This part joins the motors, circuit board and battery of a palm-sized quadcopter and stands on the floor. Datum: centre, floor at z = 0, rear toward +y; mm.

- Four motors, 6 diameter x 15, upright at x, y = ±37.5, undersides at z = 2.6. Thrust 0.16 N each. Two leads leave each underside for the board; their plug is 4.25 x 3.2. Motors change without solder or glue.
- Circuit board, underside at z = 16, on 5 x 5 spacers at (±20.3, ±8.7), with M3 x 12 screws and lock nuts 5.5 across flats.
- Two 1.5 wires drop from the board at (12, 11.6) and (14.4, 11.6) and leave rearward.
- Pouch cell 20 wide, 8 thick, 25 to 27 long, top at z = 9.8. It enters from the rear without tools against a 3 thick foam pad, and takes 20 N either way.
- 1 m drops; storage at 50 °C; every gram shortens the flight.
- 200 a year.

Drops and a hot van point to PETG, and 200 a year to printing. It prints solid and top face down, so the arms and the cell's catch flex along their layers.

Each arm is 8 mm wide and deepens from 3.5 to 8.5 mm at its socket. A 6.1 mm guide keeps the motor upright, and three ribs at 5.9 mm grip it. Guide and ribs are reamed to these sizes after printing, since each lies only 0.1 mm off the 6 mm motor and a printed bore can miss by as much. The notch in the tip lets two cheeks spring. A heel below gives the motor its ledge and the aircraft its foot, and leaves room for the plug to pass. The slot in the arm widens to 4.7 x 3.8 mm at both ends for the same plug.

The cradle measures 28 mm from stop to barb, so the pad takes up the cells' 2 mm spread. A tongue 1.6 mm thick carries the barb, which bites 1.6 mm behind the cell. Windows beside the channel save weight, and one passes the two wires. Hexagon pockets with crush ribs hold the nuts while the screws are driven.

The model, in CadQuery:

```python
"""Frame."""

import math
import cadquery as cq

ROTOR_XY = 37.5
ROTOR_R = ROTOR_XY * math.sqrt(2)
ARM_ANGLES = (225, 315, 45, 135)  # rotors 1 to 4: near left, near right, far right, far left
FRAME_SIZE, FRAME_TOP = 85, 12
BODY_W, BODY_L, BODY_T, BLEND_R = 48, 44, 3.5, 20
ARM_W, SOCKET_H = 8, 8.5
ARM_END = (FRAME_SIZE - ARM_W) / 2 * math.sqrt(2)
RAMP_FROM, RAMP_TO, RAMP_ROOT_R, RAMP_TIP_R = 40, 51, 22, 6
SLOT_FROM, SLOT_TO, SLOT_W, SLOT_WAIST, SLOT_END_L = 26.5, 46.5, 4.7, 2.8, 3.8  # a motor's plug passes either end
NOTCH_W, NOTCH_H = 3, 3.4
GUIDE_D, GUIDE_L, RELIEF_D, GRIP_D = 6.1, 2.4, 6.3, 5.9
RIB_ANGLES, RIB_W, RIB_FROM, RIB_TO, RIB_RAMP = (-85, 85, 180), 1.2, 4, 8, 1
HEEL_W, HEEL_ROOT_W, HEEL_TOE, HEEL_SOLE, HEEL_BACK, HEEL_WAIST_Z, HEEL_TOP = 2.6, 4.2, 1.5, 4.2, 6.2, 1.4, 7
CHANNEL_W, PLATE_T = 20.6, 1.2
SIDE_WINDOW_X, SIDE_WINDOW_W = 23, 7.4
BAY_FROM, BAY_TO, BAY_L, POCKETS_W, POCKETS_L = 12, 16.6, 27, 3.6, 41.4  # lightening windows under the board, and pockets that carry them on under the plate
CRADLE_L = 28
CELL_STOP_W = 12
CELL_STOP_T = 1.6
FRONT_STRAP_L, REAR_STRAP_L, STRAP_T, STRAP_WALL, STRAP_WINDOW_L, SKID_W, SKID_T = 5, 13, 1.2, 1.7, 6, 18, 0.8
FLARE, FLARE_L, FINGER_D = 1, 2.5, 14.6
TONGUE_W, TONGUE_TIP_W, TONGUE_T, TONGUE_ROOT, TONGUE_TIP, TONGUE_SLOT_W = 13, 8, 1.6, -3, 23, 16
BARB_H, BARB_LAND, BARB_L = 2.2, 1, 7.5
SPACER_SEAT, SPACER_PLAY = 1, 0.3  # each spacer stands in a recess
NUT_AF = 5.5
NUT_H = 2.4
NUT_Z = 9.4
NUT_PLAY, NUT_HOUSING_AF, NUT_RIB_W, NUT_PRESS = 0.2, 7.4, 0.8, 0.1  # three crush ribs keep each nut in its pocket
LEAD_IN = 0.3
MOTOR_Z = 2.6
BOARD_HOLE_D = 3.2
EAR_X, EAR_Y = 20.3, 8.7
EARS = [(sx * EAR_X, sy * EAR_Y) for sy in (-1, 1) for sx in (-1, 1)]
SPACER_D = 5
SPACER_Z = FRAME_TOP - SPACER_SEAT
CELL_L = 26
CELL_T = 8
CELL_PLAY = 0.6
CELL_TOP = FRAME_TOP - TONGUE_T - CELL_PLAY
CELL_BACK = CELL_L / 2
CELL_STOP_Y = CELL_BACK - CRADLE_L
UP = (True, True, False)


def profile(points, plane="XZ"):
    """A closed outline of straight lines on a plane."""
    return cq.Workplane(plane).polyline(points).close()


def turned(points):
    """A solid of revolution about the Z axis."""
    return profile(points).revolve(360, (0, 0, 0), (0, 1, 0))


def nut_prism(across_flats):
    """A hexagon as high as a nut, with flats toward +x and -x."""
    corner_r = across_flats / math.sqrt(3)
    corners = [(corner_r * math.cos(math.radians(a)), corner_r * math.sin(math.radians(a))) for a in range(30, 390, 60)]
    return cq.Workplane(origin=(0, 0, NUT_Z)).polyline(corners).close().extrude(-NUT_H)


def heel():
    """The foot under a socket, about the motor's axis: narrow where the leads pass it, wider at its ledge."""
    side = [(HEEL_W / 2, 0), (HEEL_W / 2, HEEL_WAIST_Z), (HEEL_ROOT_W / 2, MOTOR_Z), (HEEL_ROOT_W / 2, HEEL_TOP)]
    foot = profile([(-HEEL_BACK, HEEL_TOP), (-HEEL_SOLE, 0), (-HEEL_TOE, 0), (-HEEL_TOE, HEEL_TOP)]).extrude(HEEL_ROOT_W / 2, both=True)
    return foot.intersect(profile(side + [(-y, z) for y, z in side[::-1]], "YZ").extrude(HEEL_BACK, both=True))


def motor_bore():
    """From the ledge that stops the motor up to the lead-in, less the three ribs."""
    guide, relief, grip, guide_z = GUIDE_D / 2, RELIEF_D / 2, GRIP_D / 2, FRAME_TOP - GUIDE_L
    ring = turned([(grip, RIB_FROM), (ARM_W / 2, RIB_FROM), (ARM_W / 2, RIB_TO + RIB_RAMP), (relief + 0.05, RIB_TO + RIB_RAMP), (grip, RIB_TO)])
    bore = turned([(0, MOTOR_Z), (relief, MOTOR_Z), (relief, guide_z - LEAD_IN), (guide, guide_z), (guide, FRAME_TOP - LEAD_IN), (guide + LEAD_IN, FRAME_TOP), (0, FRAME_TOP)])
    for angle in RIB_ANGLES:
        rib = (
            cq.Workplane()
            .box(RIB_W, RIB_W, FRAME_TOP, centered=UP)
            .translate((relief, 0, 0))
            .rotate((0, 0, 0), (0, 0, 1), angle)
        )
        bore = bore.cut(ring.intersect(rib))
    return bore


def underside():
    """What is cut from below: the arms deepen toward the sockets in one flowing curve."""
    foot_z, belly_z, rim = FRAME_TOP - SOCKET_H, FRAME_TOP - BODY_T, ARM_END + ARM_W
    section = (
        cq.Sketch()
        .polygon([(0, -1), (rim, -1), (rim, foot_z), (RAMP_TO, foot_z), (RAMP_FROM, belly_z), (0, belly_z), (0, -1)])
        .vertices(cq.selectors.NearestToPointSelector((RAMP_FROM, belly_z, 0)))
        .fillet(RAMP_ROOT_R)
        .reset()
        .vertices(cq.selectors.NearestToPointSelector((RAMP_TO, foot_z, 0)))
        .fillet(RAMP_TIP_R)
        .reset()
    )
    return cq.Workplane("XZ").placeSketch(section).revolve(360, (0, 0, 0), (0, 1, 0))


def cell_way():
    """The channel from end to end, flared at the far mouth, with room for a fingertip to reach the catch from below."""
    floor_z, plate_z, mouth = CELL_TOP - CELL_T, FRAME_TOP - PLATE_T, BODY_L / 2
    finger, flare = FINGER_D / 2, [(mouth - FLARE_L, 0), (mouth + FLARE_L / 2, 1.5 * FLARE)]
    way = cq.Workplane(origin=(0, 0, floor_z)).box(CHANNEL_W, 2 * BODY_L, plate_z - floor_z, centered=UP)
    sections = [
        cq.Workplane("XZ", origin=(0, y, (floor_z - wider + plate_z + wider / 2) / 2))
        .rect(CHANNEL_W + 2 * wider, plate_z - floor_z + 1.5 * wider)
        .val()
        for y, wider in flare
    ]
    way = way.union(cq.Workplane(obj=cq.Solid.makeLoft(sections)))
    way = way.union(cq.Workplane().center(0, CELL_BACK + FINGER_D).slot2D(2 * FINGER_D, FINGER_D, 90).extrude(floor_z))
    cone = cq.Solid.makeCone(finger - FLARE / 2, finger + FLARE / 2, FLARE, cq.Vector(0, CELL_BACK + finger, floor_z - FLARE))
    return way.union(cq.Workplane(obj=cone))


def tongue():
    """The cell's catch: a tapered leaf in the plate, with a square barb behind the cell and a long ramp out to the frame's edge."""
    under, barb_z = FRAME_TOP - TONGUE_T, FRAME_TOP - TONGUE_T - BARB_H
    side = [(CELL_STOP_Y, FRAME_TOP), (CELL_STOP_Y, under), (CELL_BACK, under), (CELL_BACK, barb_z), (CELL_BACK + BARB_LAND, barb_z), (CELL_BACK + BARB_L, under),
            (TONGUE_TIP, under + FLARE / 2), (TONGUE_TIP, FRAME_TOP)]
    edge = [(TONGUE_W / 2, CELL_STOP_Y), (TONGUE_W / 2, TONGUE_ROOT), (TONGUE_TIP_W / 2, TONGUE_TIP)]
    leaf = profile(edge + [(-x, y) for x, y in edge[::-1]], "XY").extrude(FRAME_TOP).edges("|Z and >Y").fillet(1.5)
    return leaf.intersect(profile(side, "YZ").extrude(TONGUE_W, both=True))


def board_fixing():
    """From the spacer's recess down through the screw's hole to the nut's pocket, less its ribs."""
    seat, hole, mouth_z = (SPACER_D + SPACER_PLAY) / 2, BOARD_HOLE_D / 2, NUT_Z - NUT_H
    ribs = (
        cq.Workplane(origin=(0, 0, NUT_Z))
        .polarArray((NUT_AF - NUT_PRESS + NUT_RIB_W) / 2, 0, 360, 3)
        .rect(NUT_RIB_W, NUT_RIB_W)
        .extrude(-NUT_H)
    )
    cone = cq.Solid.makeCone(NUT_AF / 2 + LEAD_IN, NUT_AF / 2 - LEAD_IN, 2 * LEAD_IN, cq.Vector(0, 0, mouth_z))
    return (
        nut_prism(NUT_AF + NUT_PLAY)
        .cut(ribs)
        .union(cq.Workplane(obj=cone))
        .union(turned([(0, NUT_Z), (hole, NUT_Z), (hole, SPACER_Z), (seat, SPACER_Z), (seat, FRAME_TOP - LEAD_IN), (seat + LEAD_IN, FRAME_TOP), (0, FRAME_TOP)]))
    )


foot_z, belly_z, plate_z = FRAME_TOP - SOCKET_H, FRAME_TOP - BODY_T, FRAME_TOP - PLATE_T
floor_z, mouth, stop_front = CELL_TOP - CELL_T, BODY_L / 2, CELL_STOP_Y - CELL_STOP_T
foot, bore, below, way, catch, fixing = heel(), motor_bore(), underside(), cell_way(), tongue(), board_fixing()

frame = cq.Workplane().box(BODY_W, BODY_L, FRAME_TOP, centered=UP)
for angle in ARM_ANGLES[:2]:
    frame = frame.union(cq.Workplane().slot2D(2 * ARM_END + ARM_W, ARM_W, angle).extrude(FRAME_TOP))
frame = (
    frame.edges("|Z")
    .filter(lambda e: math.hypot(e.Center().x, e.Center().y) < RAMP_FROM)
    .fillet(BLEND_R)
    .cut(below)
)

# heels, motor bores, and the notch in each tip
rotors = cq.Workplane().polarArray(ROTOR_R, 45, 360, 4)
frame = frame.union(rotors.eachpoint(lambda loc: foot.val().moved(loc)))
frame = frame.cut(rotors.eachpoint(lambda loc: bore.val().moved(loc)))
frame = frame.cut(cq.Workplane().polarArray(ROTOR_R + ARM_W / 2, 45, 360, 4).rect(ARM_W, NOTCH_W).extrude(foot_z + NOTCH_H))

# slots for the leads, and windows
frame = frame.cut(cq.Workplane().polarArray((SLOT_FROM + SLOT_TO) / 2, 45, 360, 4).rect(SLOT_TO - SLOT_FROM, SLOT_WAIST).extrude(FRAME_TOP))
for at in (SLOT_FROM + SLOT_END_L / 2, SLOT_TO - SLOT_END_L / 2):
    frame = frame.cut(cq.Workplane().polarArray(at, 45, 360, 4).rect(SLOT_END_L, SLOT_W).extrude(FRAME_TOP).edges("|Z").fillet(0.4))
for spacing, width, length, radius, height in (
    (SIDE_WINDOW_X + BAY_FROM, SIDE_WINDOW_X - BAY_FROM, SIDE_WINDOW_W, 1, FRAME_TOP),
    (BAY_FROM + BAY_TO, BAY_TO - BAY_FROM, BAY_L, 1.2, FRAME_TOP),
    (2 * BAY_FROM + POCKETS_W, POCKETS_W, POCKETS_L, 1.2, plate_z),
):
    frame = frame.cut(cq.Workplane().rarray(spacing, 1, 2, 1).rect(width, length).extrude(height).edges("|Z").fillet(radius))

# cradle: two straps that take a hard landing into the frame, and a skid between them that covers the pouch
for y, length in ((CELL_STOP_Y + FRONT_STRAP_L / 2, FRONT_STRAP_L), (mouth - REAR_STRAP_L / 2, REAR_STRAP_L)):
    frame = frame.union(
        cq.Workplane(origin=(0, y, floor_z - STRAP_T))
        .box(CHANNEL_W + 2 * STRAP_WALL, length, belly_z - floor_z + STRAP_T, centered=UP)
    )
frame = frame.cut(
    cq.Workplane(origin=(0, mouth - REAR_STRAP_L / 2, floor_z))
    .box(2 * BAY_TO, STRAP_WINDOW_L, belly_z - floor_z, centered=UP)
)
frame = frame.union(cq.Workplane(origin=(0, 0, floor_z - SKID_T)).box(SKID_W, CELL_L, SKID_T, centered=UP))
frame = frame.cut(way)
stop = [(CELL_STOP_Y, floor_z - STRAP_T), (CELL_STOP_Y, plate_z), (stop_front, plate_z), (stop_front, floor_z + STRAP_T)]
frame = frame.union(profile(stop, "YZ").extrude(CELL_STOP_W / 2, both=True))
frame = frame.cut(
    cq.Workplane(origin=(0, TONGUE_ROOT + mouth, plate_z))
    .rect(TONGUE_SLOT_W, BODY_L)
    .extrude(PLATE_T)
    .edges("|Z")
    .fillet(1)
)
frame = frame.union(catch)

# a recess for each spacer, over a housing for its nut
housing = nut_prism(NUT_HOUSING_AF)
ears = cq.Workplane().pushPoints(EARS)
frame = frame.union(ears.eachpoint(lambda loc: housing.val().moved(loc)))
frame = frame.cut(ears.eachpoint(lambda loc: fixing.val().moved(loc)))

result = frame
```
